Sludge leaves a dredging robot through a stainless tube on its deck. The site's hose must snap on behind it by hand, with the usual 3 inch cam-and-groove coupler. The part forms the robot's half of that joint.

- Coupling face to A-A-59326, 3 inch: 91.5 mm across, with a groove of 11.2 mm radius and 81.3 mm root diameter, 22.7 mm from the nose.
- The tube is 76 mm outside with a 2 mm wall.
- From the tube's end, rearward: the deck reaches 13 mm further, 49 mm below the tube's axis. The coupler is larger than the adaptor and must stay behind the deck's edge.
- Flow 50 m³/h with solids to 20 mm; nothing may catch on the way.
- Suction up to 1 bar, wastewater with grit.
- 30 a year.

The standard fixes the coupling end; the rest is a smooth way into the tube. At 30 a year I turn it from 304 hollow bar, which needs no pattern and welds to the tube without a change of metal.

The bore is 72 mm from end to end, the same as the tube's, so there is no step inside for rags to catch on. At the groove's root this still leaves a wall of 4.6 mm.

The part is 80 mm long. The 91.5 mm nose takes the first 48 mm, so it ends 32 mm from the tube and 19 mm behind the deck's edge, where the coupler has room. A cone leads down to a collar of 82 mm, which passes 8 mm above the deck. The last 3 mm taper to 76 mm, so that the butt weld joins equal walls. The nose has a 2 mm chamfer to guide the coupler.

The part in build123d (millimetres):

```python
"""Cam adaptor. 3 inch cam-and-groove adaptor to A-A-59326, with a butt-weld end. The nose is z = 0; Z points forward, and the tube's end lies at z = 80."""

from build123d import *

PIPE_D = 76
PIPE_WALL = 2
CAM_D, CAM_L, CAM_NOSE, CAM_GROOVE, COLLAR_D = 91.5, 80, 48, (22.7, 81.3, 11.2), 82  # the groove: from the nose, root, radius


def contour(*corners):
    """A sketch through corners (x, y), or (x, y, radius) where they are rounded."""
    with BuildSketch() as sketch:
        Polygon(*[corner[:2] for corner in corners], align=None)
        for x, y, *radius in corners:
            if radius:
                fillet(sketch.vertices().sort_by_distance((x, y, 0))[0], radius[0])
    return sketch.sketch


def section(*corners):
    """A half section through (radius, z), to be revolved about Z."""
    return Plane.XZ * contour(*corners)


r, bore, (at, root, groove) = CAM_D / 2, PIPE_D / 2 - PIPE_WALL, CAM_GROOVE
with BuildPart() as part:
    revolve(section((bore, 0), (r - 2, 0), (r, 2), (r, CAM_NOSE), (COLLAR_D / 2, CAM_NOSE + 5), (COLLAR_D / 2, CAM_L - 3), (PIPE_D / 2, CAM_L), (bore, CAM_L)), Axis.Z)
    with Locations((0, 0, at)):
        Torus(root / 2 + groove, groove, mode=Mode.SUBTRACT)

result = part.part
```
